A bin shed's door is a shallow tray of 0.6 mm painted steel, 632 mm wide and 15 mm deep, with 8 mm lips turned in along its upright edges. Three of these parts cross it from lip to lip and keep it from bowing. Each lip has a 3.3 mm rivet hole, 4.7 mm from the door's edge, so the holes are 622.6 mm apart; between the lips there are 616 mm. From the lips' face toward the bin to the skin is 14.4 mm. Someone may push on the middle of the door with 50 N. The bin stands close behind, so the part should hardly rise above the lips. It is damp there. We need 9,000 a year.

The depth has to come from inside the tray, so the brace is a channel that hangs between the lips, open toward the skin. It is 614 mm long, 26 mm wide and 14 mm deep, in 0.6 mm galvanised sheet bought painted. Only its own thickness rises above the lips, and its edges stay 1 mm off the skin.

An ear at each end lies on the lip and takes one rivet. The ears are 19 mm wide, which keeps them clear of the channel's bends, and their 3.5 mm holes give the rivets some play.

If one brace takes the whole push, 50 N × 623 mm / 4 = 7.8 Nm. Over a section modulus of 62 mm³ that is about 125 MPa, with 2 mm of sag.

At 9,000 a year a die that pierces and blanks in one stroke pays. A press brake folds the sides.

CAD program (CadQuery, mm):

```python
"""Brace. z = 0 is its face toward the bin, and z points to the door's skin."""

import cadquery as cq

DOOR_T = 0.6
LIP, LIP_RIVET, CORNER_R = 8, 4.7, 2
DOOR_W = 632
BRACE_W = 26
BRACE_DEEP = 14
EAR_W = 19
BRACE_L, BRACE_OVER_EARS, EAR_HOLE = DOOR_W - 2 * (LIP + 1), DOOR_W - 2, 3.5
SIDES = (-1, 1)


def folded(length, width, depth, t):
    """A channel of sheet of thickness t, open at the top, bent to an inside radius of t."""
    outside = (
        cq.Workplane("XY")
        .box(length, width, depth, centered=(True, True, False))
        .faces("<Z").edges("|X").fillet(2 * t)
    )
    inside = (
        cq.Workplane("XY", origin=(0, 0, t))
        .box(length, width - 2 * t, depth - t, centered=(True, True, False))
        .faces("<Z").edges("|X").fillet(t)
    )
    return outside.cut(inside)


ears = (
    cq.Workplane("XY")
    .rect(BRACE_OVER_EARS, EAR_W)
    .extrude(DOOR_T)
    .edges("|Z").fillet(CORNER_R)
    .faces(">Z").workplane()
    .pushPoints([(s * (DOOR_W / 2 - LIP_RIVET), 0) for s in SIDES])
    .hole(EAR_HOLE)
)
brace = folded(BRACE_L, BRACE_W, BRACE_DEEP, DOOR_T).union(ears)

result = brace
```
